The fingers pull this half of a pair of pruners with up to 300 N, 100 mm behind the pivot, and it swings the blade; count from the pivot axis, y toward the tips, z toward the nut. A 2.6 mm blade lies on z −2, centred by an 11 mm bush pressed in from behind, driven by a 5 mm pin at (0, 17) and held by an M4 screw at (7.5, 24.5); blade and opposing counter blade (z 0.6 to 3.2) have heels of 15 mm radius, notched for a lug that starts at 10 mm, with 0.6 mm to spare round it in the blade, and the counter blade's notch must stop this half at 32 degrees of opening, its end lying 3.5 mm beyond the 198 degree radius. A latch with a 12 mm washer turns on an M5 screw at (−10.5, −22.6), washer face z 9.7, and the latch's tab, 3 mm wide, 7 to 8.5 mm from the screw and hanging down to z 7, must stop against this half at 52 and at 82 degrees; a 10 mm spring with 5 mm end bores bears at (−9.2, −39), and the closing stop is at (−1.5, −22.5). 100,000 a year, used outdoors under a 2 mm soft grip.

Pressure die casting in aluminium A380 gives the spring peg, stop pad, latch boss and opening lug in one shot; only the bores and threads are cut. The blade's seat is 7 mm thick and reaches to y 30, past both pin and screw. The pin sees 300 × 100 / 17 = 1765 N, and over 5.4 mm of its length that is 65 MPa on the aluminium, well under its yield of 160. Behind the seat the handle steps up to an 18 mm shoulder, with a 3.5 mm radius at the foot, where bending is worst. The lug is 7 mm wide and stands 4.8 mm above the seat: through the blade and well into the counter blade, yet 0.4 mm short of the metal beyond it. The latch boss is 12.4 mm across, just wider than its washer, and cored from behind to keep the wall even. Grooves 3 mm wide in the shank save metal and key the grip.

The model, in FreeCAD:

```python
"""Blade handle."""

from math import copysign, cos, radians, sin, tan
import FreeCAD as App
import Part
from FreeCAD import Vector

BLADE_HALF, HOOK_HALF = 9, 9.5  # half the thickness of each handle's shoulder
JAW_T = 2.6
BLADE_SEAT = -2
BLADE_HEAD = [(-14.5, -3, 12), (-29, -23, 2), (-6.5, -30, 2), (-2, -26.5, 2), (-2, -13.5, 8),
              (13, -11.5, 8), (13, 30, 5.5), (3, 30, 5.5), (-14.5, 6, 14)]  # seat and nose behind the blade
BLADE_STEP = [(-39, 33, 6), (-10, -17.4, 4.5), (40, -25, 6), (40, 100, 6), (-39, 100, 6)]
BLADE_NECK_R = 3.5
BLADE_POCKET = [(-24, -19.5, 2), (-13.5, -22.5, 2), (-17.5, -11.5, 2)]
POCKET_FLOOR, POCKET_DRAFT, ROOT_R = 2, 4, 0.8
DRAFT, EDGE_R = 2, 1.5
WEB, GROOVE_W, FLANK = 4.5, 3, 5.2  # narrow grooves core the shanks from both faces and key the grips
LUG_ANGLE, LUG_TIP, LUG_ROOT, LUG_W, LUG_H, LUG_R = 230, 10, 20.5, 7, 2 * JAW_T - 0.4, 0.5  # limits the opening
BLADE_GRIP = [((-28.5, -20), (-2, -28.5), 20.5), ((-32, -25.5), (-8.5, -33), 20), ((-28, -33), (-8.5, -38), 18.5),
              ((-24.5, -42), (-8, -46), 17), ((-25, -53), (-8.5, -57), 16.5), ((-24, -64), (-9, -68), 16),
              ((-25.5, -79), (-10, -82), 16), ((-25.5, -89), (-11.5, -95), 16), ((-28.5, -102), (-15, -109), 15.5),
              ((-31.5, -116), (-19.5, -120.5), 14.5), ((-35.5, -125), (-25, -129), 13.5),
              ((-38, -133), (-29.5, -135), 11), ((-37, -139.5), (-35, -139.5), 3)]
GRIP_WALL, COLLAR_STEP, GRIP_STEPS = 2, 0.3, 30
COLLAR_ROUND, GRIP_ROUND = 0.3, 0.85  # corner radius, as a share of half the section
BLADE_SCREW_AT = (7.5, 24.5)
BLADE_PIN_AT = (0, 17)
BLADE_PIN_D = 5
BUSH_D = 11
SCREW_D = 4
LATCH_AT = (-10.5, -22.6)
WASHER_D = 12
BOSS_D, BOSS_FACE = WASHER_D + 0.4, BLADE_HALF + 0.7
LATCH_THREAD = 5
CORE_MOUTH = 5.6
CORE_TIP = 4.7
SPRING_AT = (-0.5, -39.5)
SPRING_SLANT = -3
SPRING_D = 10
SPRING_L = 17.5
SPRING_TURNS = 5
STRIP = 0.4
SEAT_D = 10
PEG_L = 6.5
PEG_D = SPRING_D - 2 * (SPRING_TURNS + 1) * STRIP
STOP_AT, STOP_W, STOP_H, STOP_CROWN = (-1.5, -22.5), 9, 12, 80
UP = Vector(0, 0, 1)


def turned(x, y, angle):
    c, s = cos(radians(angle)), sin(radians(angle))
    return x * c - y * s, x * s + y * c


def outline(corners, origin, inset=0, x_dir=Vector(1, 0, 0), y_dir=Vector(0, 1, 0)):
    """A wire through counterclockwise corners (x, y, radius), moved inward by the inset."""
    points = [Vector(x, y, 0) for x, y, _ in corners]
    bends = []
    for i, (point, (_, _, radius)) in enumerate(zip(points, corners)):
        before = UP.cross(point - points[i - 1]).normalize()
        after = UP.cross(points[(i + 1) % len(points)] - point).normalize()
        bend = copysign(1, before.cross(after).z)  # 1 at an outer corner, -1 at an inner one
        centre = point + (before + after) * (bend * radius / (1 + before.dot(after)))
        reach = bend * radius - inset
        spots = [centre - way * reach for way in (before, (before + after).normalize(), after)]
        bends.append([origin + x_dir * p.x + y_dir * p.y for p in spots])
    edges = []
    for i, (start, middle, end) in enumerate(bends):
        if corners[i][2]:
            edges.append(Part.Arc(start, middle, end).toShape())
        edges.append(Part.LineSegment(end, bends[(i + 1) % len(bends)][0]).toShape())
    return Part.Wire(edges)


def drafted(corners, start, end, angle, radius):
    """An outline drawn from one height to another; it narrows on the way, and its far edges are round."""
    inset = abs(end - start) * tan(radians(angle))
    near, far = outline(corners, Vector(0, 0, start)), outline(corners, Vector(0, 0, end), inset)
    block = Part.makeLoft([near, far], True, True)
    far_face = min(block.Faces, key=lambda face: abs(face.CenterOfMass.z - end))
    return block.makeFillet(radius, far_face.Edges)


def spline(points):
    curve = Part.BSplineCurve()
    curve.interpolate(points)
    return curve


def parameter(curve, share):
    """The curve's parameter at a share of its length."""
    return curve.parameterAtDistance(curve.length() * share, curve.FirstParameter)


def stations(rows):
    """A grip's left and right edge at even steps below the collar; z is half its thickness."""
    rails = [spline([Vector(*row[side], row[2] / 2) for row in rows[1:]]) for side in (0, 1)]
    return [[rail.value(parameter(rail, k / GRIP_STEPS)) for rail in rails] for k in range(GRIP_STEPS + 1)]


def grip_section(left, right, roundness, inset):
    """A rounded section with draft from the middle plane."""
    middle, across = (left + right) * 0.5, Vector(right.x - left.x, right.y - left.y, 0)
    w, h = across.Length / 2 - inset, middle.z - inset
    top, r = w - h * tan(radians(DRAFT)), roundness * min(w, h)
    corners = [(w, 0, 0), (top, h, r), (-top, h, r), (-w, 0, 0), (-top, -h, r), (top, -h, r)]
    return outline(corners, Vector(middle.x, middle.y, 0), 0, across.normalize(), UP)


def shank(rows, inset):
    """The shank inside the collar and grip."""
    rim, steps = [Vector(*edge, rows[0][2] / 2) for edge in rows[0][:2]], stations(rows)
    collar = Part.makeLoft([grip_section(*edges, COLLAR_ROUND, inset + COLLAR_STEP) for edges in (rim, steps[0])],
                           True)
    grip = Part.makeLoft([grip_section(*edges, GRIP_ROUND - (GRIP_ROUND - COLLAR_ROUND) * 0.75**k, inset)
                          for k, edges in enumerate(steps[:-1])], True, False, False, 8)
    return collar.fuse(grip)


def groove(points):
    """Outline of a groove through points."""
    curve = spline(points)
    line = curve.toShape()
    steps = [parameter(curve, k / (len(points) - 1)) for k in range(len(points))]
    rim = [line.valueAt(t) + UP.cross(line.tangentAt(t)) * (way * GROOVE_W / 2)
           for way in (-1, 1) for t in steps[::-way]]
    return [(p.x, p.y, GROOVE_W / 2 - 0.1) for p in rim]


def grooves(rows):
    """One groove across the wide end of a shank, and one along its middle."""
    (left, right), *steps = [[Vector(p.x, p.y, 0) for p in edges] for edges in stations(rows)]
    flank = (right - left).normalize() * FLANK
    return groove([left + flank, right - flank]), groove([(a + b) * 0.5 for a, b in steps[:-2:3]])


def stop_pad():
    """The blade handle's pad is crowned, for draft."""
    crown = Part.makeCylinder(STOP_CROWN, 2 * STOP_W, Vector(STOP_AT[0] - STOP_CROWN, STOP_AT[1] - STOP_W, 0),
                              Vector(0, 1, 0))
    x, y = STOP_AT[0] - 4, STOP_AT[1]
    side, run = STOP_W / 2, (STOP_H - STOP_W) / 2
    a, b = Vector(x, y + side, -run), Vector(x, y + side, run)
    c, d = Vector(x, y - side, run), Vector(x, y - side, -run)
    slot = Part.Wire([
        Part.LineSegment(a, b).toShape(),
        Part.Arc(b, Vector(x, y, STOP_H / 2), c).toShape(),
        Part.LineSegment(c, d).toShape(),
        Part.Arc(d, Vector(x, y, -STOP_H / 2), a).toShape(),
    ])
    return Part.Face(slot).extrude(Vector(8, 0, 0)).common(crown)


def shoulder(head, half):
    """A handle's head at full thickness, with spring seat, peg and stop pad."""
    axis = Vector(*turned(1, 0, SPRING_SLANT), 0)
    foot = Vector(*SPRING_AT, 0) - axis * (SPRING_L / 2)
    peg = Part.makeCylinder(PEG_D / 2, PEG_L, foot, axis)
    peg = peg.makeFillet(1.8, max(peg.Faces, key=lambda face: face.CenterOfMass.x).Edges)
    seat = Part.makeCylinder(SEAT_D / 2, 2 * GRIP_WALL, foot - axis * (2 * GRIP_WALL), axis)
    block = peg.fuse(seat)
    for z in (half, -half):
        block = block.fuse(drafted(head, 0, z, DRAFT, EDGE_R))
    return block.fuse(stop_pad())


# a head, a cored shoulder, a spring peg and a grooved shank
handle = (
    shank(BLADE_GRIP, GRIP_WALL)
    .fuse(shoulder(BLADE_HEAD, BLADE_HALF))
    .cut(drafted(BLADE_POCKET, -BLADE_HALF, POCKET_FLOOR, POCKET_DRAFT, ROOT_R))
)
for rim in grooves(BLADE_GRIP):
    for way in (1, -1):
        handle = handle.cut(drafted(rim, way * BLADE_HALF, way * WEB / 2, POCKET_DRAFT, ROOT_R))

boss = Part.makeCylinder(BOSS_D / 2, 2, Vector(*LATCH_AT, BOSS_FACE - 2))
blade_room = drafted(BLADE_STEP, HOOK_HALF + 1, BLADE_SEAT, DRAFT, BLADE_NECK_R)
latch_core = Part.makeCone(  # behind the latch screw's thread
    CORE_MOUTH / 2, CORE_TIP / 2, BLADE_HALF, Vector(*LATCH_AT, -BLADE_HALF)
)
handle = handle.fuse(boss).cut(blade_room).cut(latch_core)

lug_corners = [(LUG_TIP, -LUG_W / 2), (LUG_ROOT, -LUG_W / 2), (LUG_ROOT, LUG_W / 2), (LUG_TIP, LUG_W / 2)]
lug = drafted([(*turned(x, y, LUG_ANGLE), 1.2) for x, y in lug_corners],
              BLADE_SEAT, BLADE_SEAT + LUG_H, DRAFT, LUG_R)
joined = (lug, handle)


def at_lug_root(edge):
    """Whether an edge runs where the lug meets the handle."""
    if edge.Degenerated:
        return False
    middle = Part.Vertex(edge.valueAt(edge.getParameterByLength(edge.Length / 2)))
    return all(middle.distToShape(shape)[0] < 1e-3 for shape in joined)


handle = handle.fuse(lug)
handle = handle.makeFillet(LUG_R, [edge for edge in handle.Edges if at_lug_root(edge)])

for at, diameter in (((0, 0), BUSH_D), (BLADE_SCREW_AT, SCREW_D), (BLADE_PIN_AT, BLADE_PIN_D),
                     (LATCH_AT, LATCH_THREAD)):
    handle = handle.cut(Part.makeCylinder(diameter / 2, BLADE_HALF + BOSS_FACE + 2, Vector(*at, -BLADE_HALF - 1)))

result = handle.removeSplitter()
Part.show(result)
```
